Four drone batteries, each 200 × 80 × 65 mm and 1.9 kg, stand two by two in two layers, and a stop at each end must hold them lengthwise and sideways through 3 g, or 224 N, yet let them be lifted out upward; 240 stops a year. From the centre of the deck's top, the packs end 100 mm along and 80.2 to either side, with 5 mm to be left all round for foam, the upper layer begins 66 up, the deck ends 121 along, and a frame plate starts 133 along with its top 97.5 up. M3 nuts for the stop's screws sit under the deck, 113.5 along and 34 to either side, and under the frame plate, 140.5 along and 58 to either side. At one end the lower packs' 5 mm leads come out within 20 mm of the centre line, 44 up, and have to drop in from above.

One folded sheet can touch both layers and tie into both plates. The web stands 105 mm from the centre and reaches 93 mm up, so it overlaps the upper packs by 27 mm. Ears at its ends turn inward for 29 mm and hold the packs sideways.

Two feet turn outward onto the deck, and two tabs reach outward over the frame plate. Held at top and bottom, the web works as a short beam and not as a cantilever. 224 N bends it with about 3.2 N m; at the lower windows that is near 90 MPa in 1.5 mm 5052, which yields at about 190.

A notch 48 mm wide, open at the top and 32 mm above the deck at its floor, takes the leads. Web and ears start 6 mm above the deck. The ears' free corners are rounded at 4 mm, as packs are handled beside them.

The model, in CadQuery:

```python
"""Battery stop.

x = 0 is the inside of the web, 105 from the deck's centre, and +x points outward; z = 0 is the deck's top.
"""

import cadquery as cq

SHEET, BEND_R = 1.5, 1.5
RING_H = 20  # underside of the frame plate; RING_H, DECK_RING_H, DECK_H and PACK_H (the deck's top) are heights from the arms' axes
DECK_RING_H = -80
DECK_L = 242
DECK_T = 2.5
DECK_SCREW = (113.5, 34)
STOP_FOOT_Y, STOP_TAB_Y, STOP_SCREW = (22, 55), (46, 70), (140.5, 58)  # feet on the deck, tabs on the frame plate
STOP_EAR, STOP_LIFT, STOP_ROUND, STOP_NOTCH = 29, 6, 4, (24, 32)  # the lower packs' leads drop into the notch
PAD_GAP = 5
CLEAR_M3 = 3.4
PACK = (200, 80, 65)
PACK_GAP = 0.4
DECK_H = DECK_RING_H + SHEET
PACK_H = DECK_H + DECK_T

STOP_X, STOP_Y = PACK[0] / 2 + PAD_GAP, PACK[1] + PACK_GAP / 2 + PAD_GAP  # inside the web, and inside the ears that flank the packs
STOP_H = RING_H + 2 * SHEET - PACK_H
STOP_TOP = STOP_H - STOP_LIFT  # of web and ears, which reach both layers of packs
STOP_FOOT, STOP_TAB = DECK_L / 2 - STOP_X, STOP_SCREW[0] + 6 - STOP_X
STOP_WINDOWS = [(way * 36, z, 14, 30) for way in (1, -1) for z in (28, 68)]  # y, z, width, height


def stop_notch():
    y, floor = STOP_NOTCH
    height = STOP_H + 10 - floor
    return (
        cq.Workplane("YZ", origin=(0, 0, floor + height / 2))
        .rect(2 * y, height)
        .extrude(SHEET)
        .edges("|X and <Z")
        .fillet(2 * STOP_ROUND)
    )


big = BEND_R + SHEET
foot = (
    cq.Workplane("XZ", origin=(0, STOP_FOOT_Y[1], 0))
    .moveTo(STOP_FOOT, 0)
    .lineTo(big, 0)
    .tangentArcPoint((-big, big))
    .lineTo(0, STOP_LIFT)
    .lineTo(SHEET, STOP_LIFT)
    .lineTo(SHEET, big)
    .tangentArcPoint((BEND_R, -BEND_R))
    .lineTo(STOP_FOOT, SHEET)
    .close()
    .extrude(STOP_FOOT_Y[1] - STOP_FOOT_Y[0])
)
tab = (
    cq.Workplane("XZ", origin=(0, STOP_TAB_Y[1], 0))
    .moveTo(STOP_TAB, STOP_H)
    .lineTo(big, STOP_H)
    .tangentArcPoint((-big, -big))
    .lineTo(0, STOP_TOP)
    .lineTo(SHEET, STOP_TOP)
    .lineTo(SHEET, STOP_H - big)
    .tangentArcPoint((BEND_R, BEND_R))
    .lineTo(STOP_TAB, STOP_H - SHEET)
    .close()
    .extrude(STOP_TAB_Y[1] - STOP_TAB_Y[0])
)

# web and ears
stop = (
    cq.Workplane("XY", origin=(0, 0, STOP_LIFT))
    .polyline([
        (0, STOP_Y), (-STOP_EAR, STOP_Y), (-STOP_EAR, STOP_Y + SHEET), (SHEET, STOP_Y + SHEET),
        (SHEET, -STOP_Y - SHEET), (-STOP_EAR, -STOP_Y - SHEET), (-STOP_EAR, -STOP_Y), (0, -STOP_Y),
    ])
    .close()
    .extrude(STOP_TOP - STOP_LIFT)
)
stop = stop.edges("|Z").edges("<<X[1]").fillet(BEND_R)
stop = stop.edges("|Z").edges(">X").fillet(big)
stop = stop.edges("|Y").edges("<X").fillet(STOP_ROUND)

for flange in (foot, tab):
    stop = stop.union(flange).union(flange.mirror("XZ"))

stop = stop.cut(stop_notch())
for y, z, w, h in STOP_WINDOWS:
    window = cq.Workplane("YZ", origin=(0, y, z)).rect(w, h).extrude(SHEET).edges("|X").fillet(STOP_ROUND)
    stop = stop.cut(window)

screws = (
    cq.Workplane("XY")
    .pushPoints([(x - STOP_X, way * y) for x, y in (DECK_SCREW, STOP_SCREW) for way in (1, -1)])
    .circle(CLEAR_M3 / 2)
    .extrude(STOP_H)
)
stop = stop.cut(screws)

result = stop
```
